A drone's parachute is held down against a 66 N spring until a solenoid frees it. This lever does the holding.

Datum: the release pin's axis, at the flat underside of the parachute's tube; the lever lies against that underside. The pin is 6 mm in diameter with a 3.6 mm neck. The shoulder below the neck sits 2 mm under the tube and pulls up. A cone at the pin's tip must push the lever aside when the spring is cocked.

- Pivot: a 4 mm shoulder screw at (-12, 6), shoulder 2.5 mm long.
- Solenoid: a 2 mm cross pin at (36, -16) moves 7 mm in +y. It starts with 15 N, and its own spring returns it.
- Posts, 6.4 mm across, stand at (±21, ±21).

It may wait for years, damp, from -20 to 50 C, and must then work first time. 300 a year.

Friction decides this part. The spring presses the lever between pin and tube, so it rubs on both faces. At a coefficient of 0.2 that is 2 x 0.2 x 66 N, about 13.4 mm from the pivot. The solenoid pulls 48 mm from it and needs some 7.4 N, half of what it has. A PTFE coat keeps the friction low, and 304 stainless under it won't rust in place.

The lever is flat, so it is laser-cut from 2 mm sheet. That fills the space above the pin's shoulder and leaves 0.5 mm of play on the pivot.

Its straight edge touches the neck and reaches 1.2 mm over the shoulder; the contact carries about 16 MPa. A 7 mm pull turns the lever by about 8.5°, which takes the edge 0.5 mm clear of the pin. From there the arm bends down past the post at (21, -21), with nearly 2 mm to spare. The tail has a slot, because the cross pin moves straight while the lever swings. All corners are rounded by 2 mm.

The model, in OpenSCAD:

```openscad
// Trigger catch. Its lower face lies on z = 0, so the tube's underside, the datum, is at z = 2.

$fn = 96;

TRIGGER_NECK = 3.6;
CATCH_T = 2;
CATCH_PIVOT = [-12, 6];
CATCH_TAIL = [36, -16];

px = CATCH_PIVOT[0];
py = CATCH_PIVOT[1];
tx = CATCH_TAIL[0];
ty = CATCH_TAIL[1];
edge = TRIGGER_NECK / 2;

// Rounds every corner, inner and outer, to radius r
module fillet(r) {
    offset(r = r) offset(delta = -r)
        offset(r = -r) offset(delta = r)
            children();
}

module slot_center_to_center(separation, height) {
    hull()
        for (x = [-separation / 2, separation / 2])
            translate([x, 0]) circle(d = height);
}

module catch() {
    linear_extrude(height = CATCH_T)
        difference() {
            fillet(2)
                polygon([
                    [px - 5, py - 4.2],
                    [px - 5, py + 5],
                    [6, py + 5],
                    [tx - 12, ty + 7],
                    [tx + 5, ty + 4],
                    [tx + 5, ty - 4],
                    [tx - 8, ty - 4],
                    [tx - 17, ty + 3],
                    [7, edge]
                ]);
            translate(CATCH_PIVOT) circle(r = 2.1);
            translate([tx - 1, ty]) slot_center_to_center(4, 2.2);
        }
}

catch();
```
